Design the rib that stands between two battery packs in the side bay of a small aircraft. It props the cabin wall and carries the sill on which a passenger may sit while boarding (800 N).

- Datum: y outward from the centre plane, z up.
- Floor: top at z 420, 2 mm thick, with a slot at y 300, 20.4 mm long and 2.9 mm wide. It ends at y 378; a beam stands under it, in line with the rib, as far as y 370.
- Cabin wall: outer face at y 238.5. At its top it bends outward into a 1.5 mm flange that reaches y 272.
- Deck: underside at z 656.
- Outer skin: inner face at about y 432 at the floor and y 441 from z 600 up. A rubber channel for 2.5 mm sheet needs a 5 mm gap there.
- The packs' cases stand about 29 mm away, fore and aft, and their feet about 12 mm.
- Cooling air, 60 l/s, and cables must pass through. The cable nearest the wall, a 10 mm charge lead, runs at y 260.
- Make 60 a year, left and right alike.

With so little room between the packs, a flat sheet is the natural rib. It is 2.5 mm 5052-H32, to suit the rubber channel, laser-cut and welded to floor and wall.

The outer edge follows the skin at 5 mm, so the frame never touches it. A tab 20 mm wide and 2 mm deep drops into the floor's slot and ends flush underneath. At the top inner corner a shallow step makes room for the wall's flange, and a 5.5 mm radius clears its bend.

One large window, about 150 by 169 mm with 18 mm corners, passes air and cables. The charge lead passes 2.5 mm from its edge, and on a bare laser-cut edge it could chafe through to the frame. So the whole edge gets a plastic edge strip for 2.5 mm sheet, 1 mm thick and about 610 mm long, which is pushed on after welding and before any cable is drawn in. That leaves the lead 1.5 mm, and if it does touch, it touches plastic. At 60 l/s the air moves at about 2.4 m/s. The frame left round it is 14 mm wide at the wall, which stiffens it, and about 30 mm at the skin. Even if the 14 mm strip took the whole 800 N, it would see 800 / (14 × 2.5) = 23 MPa.

The bar over the window is worse off, because it bends. It is 21.7 mm deep and spans 152 mm. With the passenger over its middle, and its ends taken as free, it sees (800 × 152 / 4) / (2.5 × 21.7² / 6) = 155 MPa. 5052-H32 yields at 160 MPa or more, so the bar holds, but only just: it must not be cut shallower or drilled.

The strip at the skin stands beyond the floor. A passenger who sits on the sill's outer edge puts the whole load on it, about 50 mm out from the beam's end, and bends the foot under the window. A foot 30 mm deep would see 800 × 50 / (2.5 × 30² / 6) = 107 MPa, where welding leaves a yield of about 65 MPa. So the window starts 45 mm above the floor, and the foot sees 800 × 50 / (2.5 × 45² / 6) = 47 MPa.

The model, in FreeCAD:

```python
"""Rear rib, drawn flat: x runs outward from the centre plane, y up from the datum of z, and z through the sheet.

In the functions, x is a place along the craft, from nose to tail.
"""

import math
import FreeCAD as App
import Part
from FreeCAD import Vector


def sin(a):
    return math.sin(math.radians(a))


def cos(a):
    return math.cos(math.radians(a))


POD = [
    (-1490, 670, 0, 670, 0, 670, 670, 0, 0),
    (-1454, 600, 60, 622, 84, 666, 722, 6, 0),
    (-1349, 498, 124, 545, 167, 656, 799, 12, 0),
    (-1180, 402, 203, 488, 255, 645, 920, 18, 0),
    (-955, 316, 297, 455, 338, 629, 1076, 24, 0),
    (-686, 246, 380, 428, 401, 614, 1229, 26, 0),
    (-386, 209, 428, 403, 437, 605, 1346, 26, 0),
    (-70, 209, 426, 402, 444, 612, 1404, 26, 0),
    (246, 272, 383, 444, 425, 675, 1406, 26, 0),
    (546, 383, 316, 527, 381, 773, 1353, 26, 0),
    (815, 515, 245, 632, 316, 854, 1265, 24, 36),
    (1040, 643, 178, 727, 240, 903, 1174, 22, 88),
    (1209, 750, 116, 806, 160, 928, 1099, 19, 130),
    (1314, 820, 58, 856, 80, 941, 1052, 14, 156),
    (1350, 848, 16, 876, 24, 945, 1036, 7.5, 150),
]
FIN = [(2.8, 0), (1.6, 0.03), (1.15, 0.2), (1, 0.6), (0.85, 0.95), (0.4, 1), (0, 1)]  # its flank: share of thickness, share of rise
CHINE = 6  # the chine's place among a section's points
SKIN = 2.6
EDGE_GAP = 5
SILL_START, SILL_SLOPE = (-1450, 786), 6
SILL = [(1240, 0), (56, 660), (50, 0), (65, 180), (420, 0)]
DECK_T = 1.5


def pod_row(t):
    """The pod's lines at t, which counts rows from the nose."""
    k = min(int(t), len(POD) - 2)
    first = (POD[1][0], *(2 * a - b for a, b in zip(POD[0][1:], POD[1][1:])))
    last = (POD[-2][0], *(2 * a - b for a, b in zip(POD[-1][1:], POD[-2][1:])))
    s = t - k
    return [b + s * (c - a + s * (2 * a - 5 * b + 4 * c - d + s * (3 * (b - c) + d - a))) / 2 for a, b, c, d in zip(*[first, *POD, last][k:k + 4])]


def solve(f, lo, hi):
    """Where f changes its sign between lo and hi."""
    below = f(lo) < 0
    for _ in range(32):
        mid = (lo + hi) / 2
        lo, hi = (mid, hi) if (f(mid) < 0) == below else (lo, mid)
    return lo


def pod_station(x):
    return solve(lambda t: pod_row(t)[0] - x, 0, len(POD) - 1)


def pod_net(t):
    """The points that shape half a section, from keel to crown."""
    x, keel, cy, cz, by, bz, crown, fin, rise = pod_row(t)
    belly = [(cy * s, keel + (cz - keel) * s ** 2.4) for s in (0, 0.1, 0.3, 0.5, 0.7, 0.9, 1)]
    side = [(by - (by - cy) * s ** 2.4, bz - (bz - cz) * s) for s in (0.87, 0.62, 0.37, 0.12)]
    roof = lambda y: bz + (crown - bz) * math.sqrt(1 - (y / by) ** 1.9)
    arc = math.acos(FIN[0][0] * fin / by)
    upper = [(y, roof(y)) for y in (by * math.cos(arc * (k + 0.5) / 10.5) for k in range(10))]
    ridge = [(fin * f, roof(fin * max(f, 0.4)) + max(rise, 0) * h) for f, h in FIN]
    return [Vector(x, y, z) for y, z in belly + side + upper + ridge]


def pod_inset(t, wall):
    net, ahead, out = pod_net(t), pod_net(t + 0.001), []
    for k, (p, q) in enumerate(zip(net, ahead)):
        legs = [b - a for a, b in zip(net[max(k - 1, 0):k + 1], net[max(k, 1):k + 2])]
        m, n = ((q - p).cross(leg).normalize() for leg in (legs[0], legs[-1]))
        out.append(p + (m + n) * (wall / (1 + m.dot(n))))
    return out


def pod_points(x, wall):
    """The same points at x, for a surface that lies wall inside the skin."""
    nets = [pod_inset(pod_station(x + d), wall) for d in (-wall, 0, wall)]
    share = lambda p, three: math.prod((x - q.x) / (p.x - q.x) for q in three if q is not p)
    return [Vector(x, sum(p.y * share(p, three) for p in three), sum(p.z * share(p, three) for p in three)) for three in zip(*nets)]


def fair(points):
    curve = Part.BSplineCurve()
    curve.buildFromPoles(points, False, 2)
    return curve.toShape()


def sill_ends():
    ends = [0]
    for size, radius in SILL:
        ends.append(ends[-1] + (math.radians(size) * radius if radius else size))
    return ends


def sill_at(s, off=0):
    """x, z and heading at s along the deck's face, off toward the canopy."""
    (x, z), heading = SILL_START, -SILL_SLOPE
    for (_, radius), a, b in zip(SILL, sill_ends(), sill_ends()[1:]):
        run = min(max(s - a, 0), b - a)
        turn = math.degrees(run / radius) if radius else 0
        chord = 2 * radius * sin(turn / 2) if radius else run
        x, z, heading = x + chord * cos(heading + turn / 2), z + chord * sin(heading + turn / 2), heading + turn
    return x - off * sin(heading), z + off * cos(heading), heading


SHEET = 2.5
PANEL, THIN, BEND_R = 2, 1.5, 2  # the floor; the cabin wall, and the inside of its bend
HOOP_S = sill_ends()[3] + math.radians(90 + SILL_SLOPE - SILL[1][0]) * SILL[3][1]  # where the deck, which turns up behind the cabin, stands upright
TAB = 40
FLOOR_Z = 420
RIB_XS = (-590, -230)
RIB_TAB_Y = 300
CABIN_Y = 237
RIB_Y = CABIN_Y + THIN
FLANGE_Y = 272


def inside_shell(x, gap=EDGE_GAP):
    """The room within the shell at x, less a gap all round: y across, z up."""
    right = [Vector(p.y, p.z, 0) for p in pod_points(x, SKIN + gap)]
    roof = right[CHINE:-len(FIN) + 1]
    across = lambda points: [*points, *(Vector(-p.x, p.y, 0) for p in reversed(points))]
    belly = right[CHINE:0:-1]
    return Part.Face(Part.Wire([fair(across(roof)), fair(across(belly)[::-1])]))


def window(*corners, r=18):
    points = [Vector(x, y, 0) for x, y in corners]
    opening = Part.Face(Part.makePolygon(points + points[:1])).extrude(Vector(0, 0, SHEET))
    return opening.makeFillet(r, [e for e in opening.Edges if e.BoundBox.ZLength > SHEET / 2])


def deck_s(x):
    """Where the deck's underside passes x."""
    return solve(lambda s: sill_at(s, -DECK_T)[0] - x, 0, HOOP_S)


def under_deck(x):
    return sill_at(deck_s(x), -DECK_T)[1]


BEND_ZONE = BEND_R + THIN


def side_rib(x):
    """Stands over a floor beam, stiffens the cabin wall and carries the sill."""
    top = under_deck(x + SHEET)
    rib = inside_shell(x).extrude(Vector(0, 0, SHEET))
    rib = rib.common(Part.makeBox(400, top - FLOOR_Z, SHEET, Vector(RIB_Y, FLOOR_Z, 0)))
    rib = rib.fuse(Part.makeBox(TAB / 2, PANEL, SHEET, Vector(RIB_TAB_Y - TAB / 4, FLOOR_Z - PANEL, 0))).removeSplitter()
    width, height = 2 * (FLANGE_Y + 1 - RIB_Y), 2 * THIN / cos(SILL_SLOPE)
    rib = rib.cut(Part.makeBox(width, height, SHEET, Vector(RIB_Y - width / 2, top - height / 2, 0)))
    return rib.cut(Part.makeCylinder(BEND_ZONE + 2, SHEET, Vector(RIB_Y, top, 0)))


top = under_deck(RIB_XS[1]) - 22
foot = FLOOR_Z + 45  # deep enough to carry the sill's outer edge, which lies beyond the floor
rib = side_rib(RIB_XS[1])
# The window's whole edge gets a plastic edge strip before any cable is drawn in
rib = rib.cut(window((RIB_Y + 14, foot), (400, foot), (405, top), (RIB_Y + 14, top)))

result = rib.removeSplitter()
Part.show(result)
```
